A field platform's front axle rocks on a lengthwise pin in two sleeves, and this part ties both sleeves to the chassis on one flank. Measure from the pin's axis and the front sleeve's front end. The sleeves are 101.5 mm in diameter and 60 long, and start at 0 and 350. A cross beam lies over the front sleeve, its underside 50.8 above the axis and its rear face at 60.3. From there a 101.6 mm square tube runs rearward, its underside at the same height and its side in line with the sleeves' flanks. The axle pushes the front sleeve up with 17.6 kN and the rear one down with 11.7 kN, shared by two flanks. 24 are needed a year, for outdoor use.

The load has to pass from two round sleeves into the flat side of a tube, and all three share one plane. A flat plate does that without a bend, so I laser-cut it from 4.76 mm S355 and weld it on.

Two legs, 52 wide, reach 25 below the pin's axis, so each weld crosses the sleeve's widest point. At the front, half of 17.6 kN over 52 × 4.76 mm is 36 MPa; at the rear it is 24. Between the legs, a strip 42 high lies against the tube's side and joins them. The edge below it is cut away with 40 mm radii, because nothing there needs tying.

A square notch at 60.3 fits under and behind the cross beam, and locates the plate for welding. At the rear the plate runs 44 past its leg and slopes up, so that the weld on the tube doesn't end right above the sleeve.

The part in FreeCAD (millimetres):

```python
"""Rock housing. One of two cheeks that tie both sleeves to the backbone's webs."""

import math

import FreeCAD as App
import Part
from FreeCAD import Vector

T_LIGHT = 4.76
T_PLATE = 9.53
MAIN = (101.6, 101.6, 2.5)
HEAVY = (101.6, 101.6, 3)
BEAM = (50.8, 101.6, 2.5)
DECK_Z = 1087
DECK_UNDER = DECK_Z - MAIN[1] / 2
HEAD_Y = 792
HEAD_BACK = HEAD_Y + BEAM[0] / 2
ROCK_Z = DECK_Z - HEAVY[1]
ROCKER_FRONT = 640
ROCKER_BACK = ROCKER_FRONT + HEAVY[0]
ROCK_BUSH = (76.5, 88.9, 50, 98, 6)  # bore, outside, length, flange and its thickness
ROCK_SLEEVE = 60
ROCK_SPAN = 350
ROCK_SLEEVE_Y = ROCKER_BACK + T_PLATE + ROCK_BUSH[4]


def outline(corners):
    """A face from corners (x, y) or (x, y, radius)."""
    points = [Vector(c[0], c[1], 0) for c in corners]
    arcs = []
    starts, ends = [], []  # where the outline enters and leaves each corner
    for i, corner in enumerate(corners):
        point = points[i]
        if len(corner) == 2:
            starts.append(point)
            ends.append(point)
            arcs.append(None)
            continue
        radius = corner[2]
        back = (points[i - 1] - point).normalize()
        ahead = (points[(i + 1) % len(points)] - point).normalize()
        half = back.getAngle(ahead) / 2
        reach = radius / math.tan(half)
        middle = point + (back + ahead).normalize() * (radius / math.sin(half) - radius)
        starts.append(point + back * reach)
        ends.append(point + ahead * reach)
        arcs.append(Part.Arc(starts[i], middle, ends[i]).toShape())

    edges = []
    for i, arc in enumerate(arcs):
        if arc:
            edges.append(arc)
        edges.append(Part.LineSegment(ends[i], starts[(i + 1) % len(starts)]).toShape())
    return Part.Face(Part.Wire(edges))


def plate(thick, corners):
    """A flat piece on z = 0."""
    return outline(corners).extrude(Vector(0, 0, thick))


end, head, under = ROCK_SPAN + ROCK_SLEEVE, HEAD_BACK - ROCK_SLEEVE_Y, DECK_UNDER - ROCK_Z

result = plate(T_LIGHT, [(4, -25, 4), (ROCK_SLEEVE - 4, -25, 8), (ROCK_SLEEVE + 50, under + 8, 40), (ROCK_SPAN - 50, under + 8, 40), (ROCK_SPAN + 4, -25, 8), (end - 4, -25, 4),
                       (end - 4, under, 20), (end + 40, under + 50, 6), (head, under + 50), (head, under), (4, under)])
Part.show(result)
```
